The front caster of a robot vacuum swivels on this part. Heights are measured from the floor, in mm.

- Below, it is fixed for good in the caster's plastic fork: blind bore 3.95, from z 21.5 to 30.
- Above, it turns freely in a boss of the chassis: bore 4.2, from z 30 to 42. It is put in from the top.
- The fork's top bears on the chassis at z 30 and carries the weight there.
- At a sill, the roller's axle at z 8.5 can be pushed sideways with 24 N, the whole weight of the robot.
- When the robot is lifted, the caster must not drop out.
- A circuit board lies above, at z 50.
- Indoor use, with damp dust; no maintenance.
- Quantity: 100,000 a year.

Weight passes from fork to chassis directly, so this stem only guides, holds and bends. The side push bends it most where it leaves the chassis: 24 N x 21.5 mm = 516 N mm, which in a 4 mm steel shank is 516/6.28 = 82 MPa. Low-carbon heading steel carries that easily.

A pin with a head, at 100,000 a year, is a natural for cold heading: one blow forms the head from wire and nothing is cut away. The head is 7 mm across and 1.5 mm thick, wide enough to catch on the boss when the robot is lifted. It stands 0.45 mm above the boss, so it never clamps the swivel, and ends 6 mm below the board.

The shank bottoms in the fork at z 21.5, which sets that gap. The fork grips it with 0.05 mm of interference. Its foot is tapered to find the bore, and zinc keeps rust away.

The model, in CadQuery:

```python
"""Caster stem."""

import cadquery as cq

STEM_D = 4
STEM_Z = (21.5, 42)
STEM_FLOAT = 0.45

STEM_HEAD = STEM_Z[1] + STEM_FLOAT
STEM_SECTION = [(0, STEM_Z[0]), (STEM_D / 2 - 0.4, STEM_Z[0]), (STEM_D / 2, STEM_Z[0] + 0.6), (STEM_D / 2, STEM_HEAD), (3.5, STEM_HEAD), (3.5, STEM_HEAD + 1.1), (3.1, STEM_HEAD + 1.5), (0, STEM_HEAD + 1.5)]

stem = cq.Workplane("XZ").polyline(STEM_SECTION).close().revolve(360, (0, 0), (0, 1))

result = stem
```
